A glider's foam fin is held down on its tail by two of these, and comes off a few times in its life for repairs to the GPS beneath. Each should hold at least 10 N and let go by 20 N, before the foam tears. Sideways loads are carried elsewhere.

Zero is the top face of a nylon plate fixed in the tail, 1.4 mm thick, with a hole 3.3 mm across and 4.3 mm along the aircraft. Under the plate is a room 4.5 mm wide, 7 mm long and 3.8 mm deep. The fin's flat foam sole lies 7.5 mm above zero, and the part is glued to it. The recess between plate and sole measures 8 x 12 mm.

Volume: 60,000 a year.

Glue on foam needs area, and a snap needs length to flex; the 7.5 mm between plate and sole has to provide both.

A flange of 7 x 11 x 1.2 mm takes the glue. At 20 N the joint sees 20 / 77 = 0.26 MPa. Two prongs start right under the flange, so they get 7.8 mm of free length. Each is 3 mm wide and 1.05 mm thick, with a 2.1 mm slot between them.

The barbs reach 0.55 mm beyond the neck, and the hole pushes each in by 0.5 mm: 3 x 1.05 x 0.5 / (2 x 7.8²) = 1.3% strain, safe for ABS over a few uses. Their holding faces are ramps, 58 degrees from the pull, so the clip slides free instead of breaking. I expect about 15 N, to be measured.

The prongs' outline is the same through their width, so the mould parts through both prongs and needs no slides.

CAD program (CadQuery, mm):

```python
"""Fin clip."""

import math
import cadquery as cq

CLIP_PLATE, CLIP_HOLE = (8, 12, 1.4), (3.3, 4.3)
CLIP_W, CLIP_TIP, CLIP_FLEX, CLIP_RAMP = 3, 2.8, 6.2, 58  # the barbs' ramps lean so many degrees from the pull
FIN_PRONGS = (2.1, 0.55)
FIN_CLIP_FLANGE = (7, 11, 1.2)
FIN_CLIP_DROP = 7.5


def tan(degrees):
    return math.tan(math.radians(degrees))


def fork(height, slot, barb):
    """A two-pronged clip along -z on an upright stem; z = 0 is the top of the clip plate. Its barbs hold by a ramp, which lets go at a firm pull."""
    neck, under = CLIP_HOLE[1] / 2 - 0.05, -CLIP_PLATE[2] - 0.02
    crest = under - barb / tan(CLIP_RAMP)
    side = [(neck, CLIP_FLEX), (neck, under), (neck + barb, crest), (neck + barb, crest - 0.3), (neck - 0.5, under - CLIP_TIP)]
    prongs = (
        cq.Workplane("YZ")
        .polyline(side[::-1] + [(-y, z) for y, z in side])
        .close()
        .extrude(CLIP_W / 2, both=True)
    )
    gap = (
        cq.Workplane("YZ")
        .center(0, CLIP_FLEX - 0.1 - 1.5 * CLIP_FLEX)
        .rect(slot, 3 * CLIP_FLEX)
        .extrude(CLIP_W, both=True)
        .edges("|X")
        .fillet(0.6)
    )
    rise = height - CLIP_FLEX
    spread = 2 * rise * tan(0.6)
    stem = (
        cq.Workplane("XY", origin=(0, 0, CLIP_FLEX))
        .rect(CLIP_W, 2 * (neck + barb))
        .workplane(offset=rise)
        .rect(CLIP_W + spread, 2 * (neck + barb) + spread)
        .loft(ruled=True)
    )
    return prongs.cut(gap).union(stem)


width, length, thick = FIN_CLIP_FLANGE
flange = (
    cq.Workplane("YZ", origin=(0, 0, FIN_CLIP_DROP - thick / 2))
    .rect(length, thick)
    .extrude(width / 2, both=True, taper=0.6)
)

result = fork(FIN_CLIP_DROP - 0.2, *FIN_PRONGS).union(flange)
```
